- Last gear of a toy car's wheel drive; it turns the half axle. Two per toy, 200,000 a year.
- Distances are from the toy's centre plane along the axle, in mm.
- Driven by a 12-tooth acetal pinion, module 0.5, 20 degrees, shifted out by 0.3 module. Its teeth run from 40 to 45.4, at 13 centre distance. The ratio needed is 12:40.
- Axle: 3 mm steel, knurled from 37.4 to 44.4, with a 5 mm collar from 44.9 to 45.8.
- Gear room: 31.2 to 46, and 11 in radius round the axle, but up to 39.2 a screw boss of the case comes within 5.2 of the axle's centre. Gear and collar together must locate the axle endways.
- The pinion's own larger wheel turns between 37 and 40 and comes within 3.65 of the axle's centre.
- Torque: 0.022 N m in use, 0.11 N m stalled. About 290 rpm, greased.

Stalled, the teeth carry 0.11 N m / 10 mm = 11 N. On a 4.2 mm face of module 0.5 that is about 15 MPa, well within moulded nylon. Nylon also runs well against the acetal pinion.

The 40 teeth are shifted in by 0.3 module to match the pinion. They lie between 40.7 and the axle's collar, which clears the neighbouring wheel by 0.7 mm.

A hub runs on inward to 31.4, so that hub and collar each stop 0.2 mm from a wall and hold the axle endways. It is 5.8 to 6 mm across, because the neighbouring wheel passes 3.65 mm from the centre.

The tight 2.97 mm bore reaches only 0.4 to 0.5 mm past the knurl at each end; further in it opens to 3.2 mm, which keeps the press fit short. A ring-shaped recess thins the web for even cooling. The gate sits on the face, clear of the teeth.

The model, in CadQuery:

```python
"""Axle gear."""

import math
import cadquery as cq

RIB_DRAFT = 0.6  # upright walls lean by this
PIN = 3
PIN_TIGHT = 2.97
AXLE_COLLAR = (5, 44.9, 45.8)  # across, from and to
SHIFT, BACKLASH = 0.3, 0.15
DRIVE_MODULE, DRIVE_STAGES = 0.5, [(10, 30), (12, 36), (12, 40)]  # 30 : 1, from the motor to the axle
GEAR_ROOM = (31.2, 46)


def taper(length, draft=RIB_DRAFT):
    return abs(length) * math.tan(math.radians(draft))


def polar(radius, angle):
    return radius * math.cos(math.radians(angle)), radius * math.sin(math.radians(angle))


def gear(module, teeth, z0, z1, shift=-SHIFT):
    """Involute teeth of 20 degrees. A wheel has a gap on x."""
    pitch, pressure = module * teeth / 2, math.radians(20)
    base, tip, root = pitch * math.cos(pressure), pitch + module * (1 + shift), pitch - module * (1.25 - shift)
    thick = module * (math.pi / 2 + 2 * shift * math.tan(pressure) - BACKLASH / 2)

    def half(r):
        roll = math.acos(min(base / r, 1))
        return math.degrees(thick / (2 * pitch) + math.tan(pressure) - pressure - math.tan(roll) + roll)

    radii = base, (base + tip) / 2, tip
    outline = cq.Workplane("XY", origin=(0, 0, z0))
    for k in range(teeth):
        mid = 360 / teeth * (k + 0.5)
        rise, fall = [polar(r, mid - half(r)) for r in radii], [polar(r, mid + half(r)) for r in reversed(radii)]
        feet = polar(root, mid - half(root)), polar(root, mid + half(root))
        outline = outline.lineTo(*feet[0]) if k else outline.moveTo(*feet[0])
        outline = (
            outline.lineTo(*rise[0])
            .threePointArc(rise[1], rise[2])
            .lineTo(*fall[0])
            .threePointArc(fall[1], fall[2])
            .lineTo(*feet[1])
        )
    return outline.close().extrude(z1 - z0)


def hub(d, root, top):
    """A boss that is d across at its top and grows toward its root."""
    return (
        cq.Workplane("XZ")
        .polyline([(0, root), (d / 2 + taper(top - root), root), (d / 2, top), (0, top)])
        .close()
        .revolve(360, (0, 0), (0, 1))
    )


def recess(inner, outer, face, floor):
    return hub(outer, face, floor).cut(hub(inner, floor, face))


low, high = GEAR_ROOM[0] + 0.2, AXLE_COLLAR[1]
result = (
    gear(DRIVE_MODULE, DRIVE_STAGES[2][1], 40.7, high)
    .union(hub(5.8, 40.7, low))
    .cut(recess(6.6, 15.6, 40.7, 43))
    .cut(cq.Workplane("XY", origin=(0, 0, low)).circle(PIN_TIGHT / 2).extrude(high - low))
    .cut(hub(PIN + 0.2, low, 37))
)
```
